Design the retainer that keeps a spur pinion on the horizontal output shaft of a gearbox.

- The pinion's bore is 50 mm. Its end face has a recess 72 mm across and 8 mm deep, with a 1.5 mm corner radius.
- The shaft ends 1 mm below the recess floor and has a central M12 thread.
- Two opposite keyways reach 28.8 mm from the axis; the keys must not creep out.
- Another part turns 3 mm in front of the pinion's face, so nothing may stand proud of that face.
- Torque goes through the keys, and spur teeth give no thrust. The retainer resists only creep and vibration.
- Greased surroundings, indoors.
- One per vehicle, 20 a year.

Only 3 mm separates the pinion from the part turning before it, so both retainer and screw head must sink into the recess. That leads to a flat disc with a countersink, laser-cut from 8 mm C45 plate. Turning would add nothing to so plain a shape.

The disc is 7.5 mm thick, ground from the 8 mm plate before countersinking. Rolled plate can be some tenths of a millimetre over 8 mm, and an unground disc would then stand proud of the pinion's face. Grinding sinks disc and head 0.5 mm below that face. An M12 countersunk head needs a cone about 6.7 mm deep, which leaves 0.8 mm of straight hole below it.

At 66 mm diameter the disc bears on an 8 mm wide ring around the bore. It reaches 4.2 mm beyond the keyways, so it traps the keys too. It also stays 3 mm clear of the recess wall, and so off its corner radius. The shaft ends 1 mm lower, so the screw pulls the disc against the pinion and not against the shaft.

The part in build123d (millimetres):

```python
"""Pinion washer."""

from build123d import *

WEB = 8
CLEAR = {3: 3.4, 4: 4.5, 5: 5.5, 6: 6.6, 8: 9, 10: 11, 12: 13.5, 16: 17.5}
COUNTERSINK = 2.24
UP = (0, 0, 1)
PINION_RECESS = WEB
PINION_WASHER = 66
PINION_WASHER_T = PINION_RECESS - 0.5  # ground, so that it stays below the pinion's face


def at(point, way, x_dir=None):
    """The place at point whose z axis is way."""
    return Location(Plane(point, x_dir=x_dir, z_dir=way))


def rods(points, way, d, length, mode=Mode.ADD):
    with Locations(*[at(p, way) for p in points]):
        Cylinder(d / 2, length, align=(Align.CENTER, Align.CENTER, Align.MIN), mode=mode)


def countersinks(points, m, depth):
    """Through holes from above for ISO 10642 screws."""
    with Locations(*points):
        CounterSinkHole(CLEAR[m] / 2, COUNTERSINK * m / 2, depth, 90)


with BuildPart() as p:
    rods([(0, 0, 0)], UP, PINION_WASHER, PINION_WASHER_T)
    countersinks([(0, 0, PINION_WASHER_T)], 12, PINION_WASHER_T)

result = p.part
```
